Design the hook that a servo swings to hold and release an aircraft's belly hatch. It must not be turned by any pull from the hatch, and has to draw the hatch in over its last 3 mm.

Datum: the servo's output axis, which points out of the pod's side; depths run outwards from the inner face of the servo's ears. The output is 5 mm in diameter, ends at 12.5 mm and is tapped M2. Its flat, 1.8 mm from its centre, begins at 8.2 mm and faces aft when the latch is shut. The servo's boss round it, 9 mm in diameter, ends at 8 mm. The pod's skin ends at about 11 mm and has a 9.5 mm hole round the axis. The hatch's peg, 3 mm in diameter, is 7 mm aft of the axis and 32 mm below it when shut. It is free between 14.1 and 17.4 mm, where its head begins, 5.2 mm in diameter. The hatch's hinge runs along the pod's far side, 108.5 mm inwards of the ears' inner face and 11 mm below the servo's axis.

The servo gives 0.6 N m and turns 50° to open. Pull on the peg: 15 N. Rain and dust; 150 a year.

A pull that passes through the servo's axis cannot turn the hook. So the peg's seat is an arc about that axis, 34.3 mm in radius and 4° to each side of the peg. Beyond it the toe opens outwards by 3.2 mm over 22°; this ramp catches the peg and draws the hatch in. The toe is past the peg after about 29° of the 50° travel.

The hook is 2.5 mm thick and runs from 14.5 to 17 mm, which leaves 0.4 mm to the peg's head and to its mount with the hatch shut. But the peg lies 21 mm below the hatch's hinge and so moves inwards as the hatch drops: 3 mm down, the lower edge of its head has come in by 0.6 mm and would stand 0.2 mm in the way of a flat toe, which could draw the hatch in over its last 2 mm only, not 3. The toe's outer face therefore slopes inwards by 2°, from 17 mm just past the seat to 16.5 mm at the tip, and passes inside the head with about 0.2 mm to spare. An 8 mm shank passes through the skin's hole with 0.75 mm all round. Its 5.1 mm bore has a flat that keys it to the output, and an M2 screw, sunk flush, holds it.

Sintered PA12 makes hook and keyed shank in one piece.

The part in build123d (millimetres):

```python
"""Latch hook. Drawn about the servo's output, as it hangs: x runs aft and z up from its axis. y counts from the pod's middle, so the inner face of the servo's ears lies at y = -44.5 and depths run from there toward -y. The peg's seat is an arc about that axis, so that no load turns the hook; the toe's ramp draws the hatch shut."""

import math
from build123d import *

CUT = Mode.SUBTRACT
CLEAR = {2: 2.2, 2.2: 2.4, 2.5: 2.7, 2.9: 3.2, 3: 3.2, 4: 4.3, 5: 5.4}  # clearance holes
EAR_T = 2
TRAY_HALF = 47.5
TRAY_T = 1
LATCH_X = 588
LATCH_Z = 11
PEG_AT = (595, -21)
LATCH_Y = -TRAY_HALF + TRAY_T + EAR_T  # inner face of the servo's ears
LATCH_TIP = 12.5
HOOK_Y = (-61.5, -59)
PEG_D = 3
TOE_SEAT, TOE_RAMP, TOE_DRAW = 4, 22, 3.2  # degrees of seat each side of the peg, degrees of ramp, and how far the ramp draws the hatch in
TOE_LEAN = 2  # degrees that the toe's outer face slopes inwards, as the peg's head comes in when the hatch drops


def block(x, y, z):
    """A box between pairs of limits."""
    (x0, x1), (y0, y1), (z0, z1) = sorted(x), sorted(y), sorted(z)
    return Solid.make_box(x1 - x0, y1 - y0, z1 - z0, Plane((x0, y0, z0)))


def rod(d, a, b):
    """A cylinder from point a to point b."""
    run = Vector(b) - Vector(a)
    return Solid.make_cylinder(d / 2, run.length, Plane(a, z_dir=run))


def both(half):
    return -half, half


x, z = PEG_AT[0] - LATCH_X, PEG_AT[1] - LATCH_Z
seat, tip = math.hypot(x, z) + PEG_D / 2 + 0.02, TOE_SEAT + TOE_RAMP
at = lambda r, turn: (r * math.sin(angle := math.atan2(x, -z) + math.radians(turn)), -r * math.cos(angle))
back = seat + TOE_DRAW + 1.8
with BuildPart() as hook:
    with BuildSketch(Plane.XZ.offset(-HOOK_Y[1])) as outline:
        with BuildLine():
            Polyline(at(seat, -TOE_SEAT), (5.5, -14), (5.5, 0), (-5.5, 0), at(back, -18))
            RadiusArc(at(back, -18), at(back, tip), -back)
            Line(at(back, tip), at(seat + TOE_DRAW, tip))
            ThreePointArc(at(seat + TOE_DRAW, tip), at(seat + TOE_DRAW / 2, TOE_SEAT + TOE_RAMP / 2), at(seat, TOE_SEAT))
            RadiusArc(at(seat, TOE_SEAT), at(seat, -TOE_SEAT), seat)
        make_face()
        fillet(outline.vertices().sort_by_distance(at(back, -18))[0], 2.5)
        Circle(5.5)
    extrude(amount=HOOK_Y[1] - HOOK_Y[0])
    past_seat = math.degrees(math.atan2(x, -z)) + TOE_SEAT + 1  # the slope begins here
    add(block((-9, 20), (-5, 0), (-45, -30)).moved(Pos(0, HOOK_Y[0], 0) * Rot(0, -past_seat, 0) * Rot(0, 0, TOE_LEAN)), mode=CUT)
    add(rod(8, (0, HOOK_Y[1], 0), (0, LATCH_Y - 8.3, 0)))
    add(rod(5.1, (0, LATCH_Y, 0), (0, LATCH_Y - LATCH_TIP, 0)) & block((-9, 1.85), both(99), both(9)), mode=CUT)  # keyed to the output's flat
    add([rod(CLEAR[2], (0, 0, 0), (0, -99, 0)), rod(4.4, (0, LATCH_Y - LATCH_TIP - 2.5, 0), (0, -99, 0))], mode=CUT)

result = hook.part
```
